A thin shaft drives a robot's last axis through the hollow centre of the axis before it. This part carries the shaft's two bearings. Datum: the reducer's output face, plus toward the wrist.

- Bearings 8 × 19 × 6 mm; between them the shaft is 10 mm thick.
- On the minus side it passes through a turning pulley with a 30 mm bore. The belt pulls on the shaft with about 130 N at −77 mm, and that pulley's near face lies at −71 mm.
- The wrist has a recess 50 mm across and 4 mm deep, then a 28 mm hole, through a 10 mm wall. The reducer's output, with a 41 mm bore, closes the recess.
- The upper bearing ends flush with the wall, at +10 mm.
- 60 a year, greased, closed in.

Bearings far apart keep the belt's overhung pull small. They sit at the two ends, 72 mm between centres, so the outer one takes 130 × 84 / 72 = 152 N. The sleeve ends at −68 mm, 3 mm before the belt pulley.

An outside diameter of 27 mm leaves 1.5 mm all round inside the turning pulley, and 4 mm of wall over the bearings. Between them the bore narrows to 16 mm, which gives each bearing a shoulder and the shaft 3 mm of air.

The flange, 50 mm across and 4 mm thick, fills the wrist's recess. It overlaps the reducer's bore by 4.5 mm a side, so it cannot come out, and retaining compound fixes it in the recess.

It is turned in C45 from both ends. The two seats are ground to 18.99 mm, so the bearings press in.

CAD program (CadQuery, mm):

```python
"""Bearing sleeve."""

import cadquery as cq

FIT = 0.03  # a spigot's play in its bore
LEAD = 0.5  # lead-in chamfer
WAVE_25_OUT = 21  # large-bore series
J5_Y = -73
WRIST_Y = J5_Y + WAVE_25_OUT
WRIST_WALL = 10
SLEEVE_D = 27
SLEEVE_FLANGE = 50
SLEEVE_FLANGE_T = 4
SLEEVE_END = -120
BEARING = (8, 19, 6)

SLEEVE_L = WRIST_Y - SLEEVE_END
SLEEVE_NOSE = WRIST_WALL
BEARING_SEAT = BEARING[1] - 0.01
SLEEVE_BORE = 16
SLEEVE_SEATS = [(-SLEEVE_L, BEARING[2] - SLEEVE_L), (SLEEVE_NOSE - BEARING[2], SLEEVE_NOSE)]

r, flange, seat = SLEEVE_D / 2, (SLEEVE_FLANGE - FIT) / 2, BEARING_SEAT / 2
(low, lower), (upper, high) = SLEEVE_SEATS

profile = [
    (seat + LEAD, low),
    (r - LEAD, low),
    (r, low + LEAD),
    (r, 0),
    (flange, 0),
    (flange, SLEEVE_FLANGE_T - LEAD),
    (SLEEVE_FLANGE / 2 - LEAD, SLEEVE_FLANGE_T),
    (r, SLEEVE_FLANGE_T),
    (r, high),
    (seat + LEAD, high),
    (seat, high - LEAD),
    (seat, upper),
    (SLEEVE_BORE / 2, upper),
    (SLEEVE_BORE / 2, lower),
    (seat, lower),
    (seat, low + LEAD),
]

result = cq.Workplane("XZ").polyline(profile).close().revolve(360, (0, 0, 0), (0, 1, 0))
```
